In the photometer, light leaves the filter housing, crosses a gap and enters the reader. Design what bridges that gap. It must keep room light out, carry a lens and hold the two housings on one axis, since the reader can shift by about 0.25 mm in its screw holes.

The reader's rear face is zero. The filter housing's face is 47 mm behind it. Each face has a bore 12 mm across and 4 mm deep on the light axis. The lens is 8.95 mm across and 3 mm thick; its front face belongs at 46 mm. Beyond the bores, the openings are 2.6 mm in the reader and 8 mm in the filter housing. A post's flank runs 11 mm to one side of the axis. Both housings are screwed against this post, and its depth sets the 47 mm. The lamp warms the area slightly. 300 a year.

Alignment decides the shape: one round part with a spigot at each end, both true to one axis. Turning gives that directly, from aluminium 6061, and black anodising cuts stray reflections in the bore.

The spigots are 11.94 mm across, so they have 0.06 mm of play in the 12 mm bores, far less than the reader's screws allow. They reach 3.5 mm into the bores and stop short of the bores' floors; their close fit in the bores shuts out light. Shoulders 47 mm apart would leave nothing for tolerance: a tube turned slightly long would hold a housing off the post and tilt it. So the rear shoulder lies at 46.8 ± 0.1 mm, and the post alone spaces the housings. In a gap of 47 mm this leaves 0.1 to 0.3 mm, by which the tube and its lens can slide. The longest tube needs a gap of 46.9 mm, so the post's designer is asked to hold its depth to 47 ± 0.1 mm. The body is 14 mm across and stays 4 mm clear of the post.

An 8 mm bore matches the filter housing's opening. From the rear end it is opened to 9 mm for a depth of 4.5 mm. That leaves a ledge 0.5 mm wide at 46 mm, on which the lens is cemented, and a 1.5 mm wall round it.

The model, in CadQuery:

```python
"""Light tube."""

import cadquery as cq

READER_REAR = 13
CASE_Y = 60
TUBE_D, TUBE_L, TUBE_BORE, SPIGOT_D, SPIGOT_L, LENS_SEAT = 14, CASE_Y - READER_REAR, 8, 11.94, 3.5, 9
SHOULDER_GAP = 0.2  # the rear shoulder, at 46.8 +/- 0.1, stays off the filter housing, which the post spaces

front, rear = ([(SPIGOT_D / 2 - 0.4, -SPIGOT_L), (SPIGOT_D / 2, 0.4 - SPIGOT_L), (SPIGOT_D / 2, shoulder), (TUBE_D / 2, shoulder)]
               for shoulder in (0, SHOULDER_GAP))
tube = (
    cq.Workplane("XZ")
    .polyline([(TUBE_BORE / 2, -SPIGOT_L), *front, *((r, TUBE_L - z) for r, z in rear[::-1]), (TUBE_BORE / 2, TUBE_L + SPIGOT_L)])
    .close()
    .revolve(360, (0, 0), (0, 1))
)
lens_seat = cq.Workplane("XY").workplane(offset=TUBE_L - 1).circle(LENS_SEAT / 2).extrude(SPIGOT_L + 1)

result = tube.cut(lens_seat)
```
